- Job: ties the left and right corner castings of a spraying drone's frame together, once at the front and once at the rear.
- Datum: the beam's centre, x along it, z up.
- The castings' end faces stand at x = ±120 mm. From each, a spigot 24.2 mm wide, 54.2 mm high and 70 mm long points inward. It has M5 threads in its top and bottom, 12 and 30 mm from the face.
- One upright side carries a bracket on four M5 screws at x = ±24, z = ±16 mm.
- Load: at full thrust the rotors bend it upward with 320 N m along its whole length.
- Wet with spray and washed daily.
- 800 a year.

The spigots ask for a hollow beam of constant section, so I saw 6061-T6 box square to 240 mm. Outside it is 30 x 60 mm with a 2.5 mm wall, which leaves 0.4 mm all round each spigot for adhesive.

The section is weakest at the end screws, where a 5.5 mm hole goes through both the top and the bottom wall. There 320 N m / 5,690 mm³ = 56 MPa, even if the spigot inside helps nothing, and this alloy yields above 240. The eight end holes match the spigots' threads.

A 2.5 mm wall holds only three turns of an M5 thread, too few for a bracket that shakes. The four side holes are therefore 7 mm, for blind rivet nuts, with a shallow countersink that lets their heads lie flush under the bracket. All holes are drilled in one jig, and the beam is anodised against the spray.

The model, in CadQuery:

```python
"""Cross beam."""

import cadquery as cq

BOTH = (-1, 1)
BEAM_W, BEAM_H, BEAM_WALL = 30, 60, 2.5
CROSS_HALF = 120
CROSS_SCREWS = [(x, z) for x in (-24, 24) for z in (-16, 16)]
SPIGOT_SCREWS = (12, 30)  # from a beam's end; they centre a joint while it cures, and back the bond up
CLEAR = {3: 3.4, 4: 4.5, 5: 5.5, 6: 6.6, 8: 9}
RIVET_NUT_HOLE, RIVET_NUT_SINK = 7, 8  # M5; the reduced head lies flush
BEAM_R = 2

beam = (
    cq.Workplane("XY")
    .box(2 * CROSS_HALF, BEAM_W, BEAM_H)
    .edges("|X")
    .fillet(BEAM_R)
    .cut(cq.Workplane("XY").box(2 * CROSS_HALF, BEAM_W - 2 * BEAM_WALL, BEAM_H - 2 * BEAM_WALL))
)
beam = (
    beam.faces(">Z")
    .workplane(origin=(0, 0, 0))
    .pushPoints([(side * (CROSS_HALF - s), 0) for side in BOTH for s in SPIGOT_SCREWS])
    .hole(CLEAR[5])
)
beam = (
    beam.faces(">Y")
    .workplane(origin=(0, 0, 0))
    .pushPoints(CROSS_SCREWS)
    .cskHole(RIVET_NUT_HOLE, RIVET_NUT_SINK, 90, depth=BEAM_WALL + 1)
)

result = beam
```
